Condensed refrigerant at up to 28 bar runs through this part from a condenser to a receiver, both connections lying 53 mm above the bench. With x from the cabinet's middle and y from its front, the condenser's copper tube ends at x = 112, y = 54.5, opens sideways and has a 6.44 mm bore; the receiver's 6.45 mm socket opens forward at x = 114, y = 340, and both take 8 mm of tube for brazing. The way between them is limited by a fan frame out to x = 112, a compressor foot plate out to x = 95.5 and the side panel at x = 140.9, and 2,000 are needed each year.

Both ends lie at one height, so the line can stay in one plane and needs only three bends. Copper tube of 6.35 x 0.75 mm fits both sockets with the small gap that brazing wants. At 28 bar its hoop stress is 2.8 x 2.43/0.75 = 9 MPa.

From the condenser it runs out to x = 130 and turns back through 90°. There it clears the fan frame by 15 mm and the side panel by almost 8 mm. Beside the compressor it shifts 16 mm inward over a length of 50 mm, with two bends of about 18°, and enters the receiver straight.

All bends have a 12.7 mm radius, two diameters, so one tool makes them without flattening the tube. Each end reaches 8 mm into its socket and is straight there. The bent tube is about 317 mm long.

CAD program (FreeCAD, mm):

```python
"""Liquid line."""

import math
import FreeCAD as App
import Part
from FreeCAD import Vector

LINE = 6.35
TUBE_WALL = 0.75
LINE_R = 12.7
HAIRPINS = 8
TUBE_PITCH = 31.75
FIRST_TUBE = (27, 291)
COIL_X = 104
ROW_PITCH = TUBE_PITCH * math.cos(math.radians(30))
TUBES = [(FIRST_TUBE[0] + k % 2 * ROW_PITCH, FIRST_TUBE[1] - k * TUBE_PITCH / 2) for k in range(2 * HAIRPINS + 1)]
LINE_X = 130
RECEIVER_AT = (114, 372)
RECEIVER_D = 48


def route(points, radius):
    points = [Vector(*p) for p in points]
    edges = []
    start = points[0]
    for before, corner, after in zip(points, points[1:], points[2:]):
        a = (corner - before).normalize()
        b = (after - corner).normalize()
        half = a.getAngle(b) / 2
        setback = radius * math.tan(half)
        bend_start = corner - a * setback
        bend_end = corner + b * setback
        bend_mid = corner + (b - a).normalize() * (radius / math.cos(half) - radius)
        edges.append(Part.LineSegment(start, bend_start).toShape())
        edges.append(Part.Arc(bend_start, bend_mid, bend_end).toShape())
        start = bend_end
    edges.append(Part.LineSegment(start, points[-1]).toShape())
    return Part.Wire(edges)


def liquid_path():
    (y, z), (x, rear) = TUBES[-2], RECEIVER_AT
    return route([(COIL_X, y, z), (LINE_X, y, z), (LINE_X, rear - 120, z), (x, rear - 70, z), (x, rear - RECEIVER_D / 2, z)], LINE_R)


def rod(path, radius):
    first = path.OrderedEdges[0]
    at = first.valueAt(first.FirstParameter)
    along = first.tangentAt(first.FirstParameter)
    profile = Part.Wire(Part.makeCircle(radius, at, along))
    return path.makePipeShell([profile], True, False)


path = liquid_path()
d = LINE
wall = TUBE_WALL

result = rod(path, d / 2).cut(rod(path, d / 2 - wall))
Part.show(result)
```
